Behind a servomotor's brake housing, this piece holds an encoder's LED (4.6 mm across, 4 high) and its circuit board in line with each other; it sits in warm, dry air, and 30,000 are needed a year. From the housing's rear face and the shaft's axis: a register of 43.3 H7, 2 mm high, centres it; the board's underside is at 10.5 mm, fixed by M2.5 screws into the housing at 18.5 mm radius and 10°, 130° and 245°, and located by a 1.55 mm hole at 335° and a slot at 165°, both at 19.8 mm radius. The LED shines backwards at 12 mm radius and 280°, through a 30 mm disc that turns between 7.1 and 8.1 mm on a 16 mm hub, and three M3 cap-screw heads stand at 18.5 mm radius and 70°, 190° and 315°.

LED and board must agree to a fraction of a millimetre while the motor warms up. One moulding in glass-filled PPS does that, as it creeps little and takes up hardly any water.

A 2 mm base carries three posts, 6 mm across, that pass 0.5 mm outside the disc. The board's screws run through them into the housing and clamp everything at once. Two 1.5 mm pegs on slimmer pillars locate the board. The rim is turned to 43.25 mm, true to those pegs, because moulding alone would not centre it well enough.

The LED sits in a well with a gap on its outer side for the leads. Its top is at 6 mm, 1.1 mm under the disc, and the well clears the hub by 0.5 mm. Three slots open to the rim pass the screw heads. The posts' uneven angles let holder and board go on one way only.

The part in CadQuery (millimetres):

```python
"""Encoder holder."""

import math
import cadquery as cq

DRAFT = 0.5
COVER_Z = 114.5
LEAD_IN = 0.3
M25_CLEAR = 2.7
MOUNT_R = 18.5
MOUNT_ANGLES = (70, 190, 315)  # uneven: the brake fits one way only
REGISTER = (43.3, 47, 2)  # bore, outside, height
TRACK_R = 12
OPTIC_ANGLE = 280
HOLDER = (18, REGISTER[0] - 0.05, 2)  # bore, rim (turned true to the pegs), base
POST_D = 6
POST_ANGLES = (10, 130, 245)  # uneven: holder and board fit one way only
PEG = (1.5, 2, 3)  # diameter, height and pillar of the two pegs that place the board
PEG_R = 19.8
PEG_ANGLES = (335, 165)
BOARD_Z = 125
LED = (4.6, 4)
LED_WELL_D = 7
SOCKET_DRAFT = 1


def polar(radius, angle):
    return radius * math.cos(math.radians(angle)), radius * math.sin(math.radians(angle))


def slope(length, angle=DRAFT):
    return length * math.tan(math.radians(angle))


POSTS = [polar(MOUNT_R, angle) for angle in POST_ANGLES]
PEGS = [polar(PEG_R, angle) for angle in PEG_ANGLES]
stock = 0

bore, outside, base = HOLDER
height = BOARD_Z - COVER_Z

holder = cq.Workplane("XY").circle(outside / 2 + stock).circle(bore / 2).extrude(base)

slot = (
    cq.Workplane("XY")
    .center(MOUNT_R + POST_D / 2, 0)
    .slot2D(2 * POST_D + 0.4, POST_D + 0.4)
    .extrude(base)
)
for angle in MOUNT_ANGLES:  # clear of the brake's screws
    holder = holder.cut(slot.rotate((0, 0, 0), (0, 0, 1), angle))

posts = cq.Workplane("XY").pushPoints(POSTS).circle(POST_D / 2).extrude(height, taper=DRAFT)
pillars = cq.Workplane("XY").pushPoints(PEGS).circle(PEG[2] / 2).extrude(height, taper=DRAFT)
pegs = (
    cq.Workplane("XY", origin=(0, 0, height))
    .pushPoints(PEGS)
    .circle(PEG[0] / 2)
    .extrude(PEG[1])
)
holder = holder.union(posts).union(pillars).union(pegs)
holder = holder.faces(">Z").edges().chamfer(LEAD_IN)

holes = (
    cq.Workplane("XY")
    .pushPoints(POSTS)
    .circle(M25_CLEAR / 2 + slope(height))
    .extrude(height, taper=DRAFT)
)
socket = (
    cq.Workplane("XY")
    .pushPoints([polar(TRACK_R, OPTIC_ANGLE)])
    .circle(LED_WELL_D / 2)
    .extrude(base + LED[1] - 1, taper=SOCKET_DRAFT)
)
# the LED's well, with a gap for its leads
well = (
    cq.Workplane("XY", origin=(TRACK_R, 0, base))
    .circle(LED[0] / 2 + 0.05)
    .extrude(LED[1])
    .union(
        cq.Workplane("XY", origin=(TRACK_R, 0, base))
        .center(LED_WELL_D / 2, 0)
        .rect(LED_WELL_D, 2.6)
        .extrude(LED[1])
    )
    .rotate((0, 0, 0), (0, 0, 1), OPTIC_ANGLE)
)

result = holder.cut(holes).union(socket).cut(well)
```
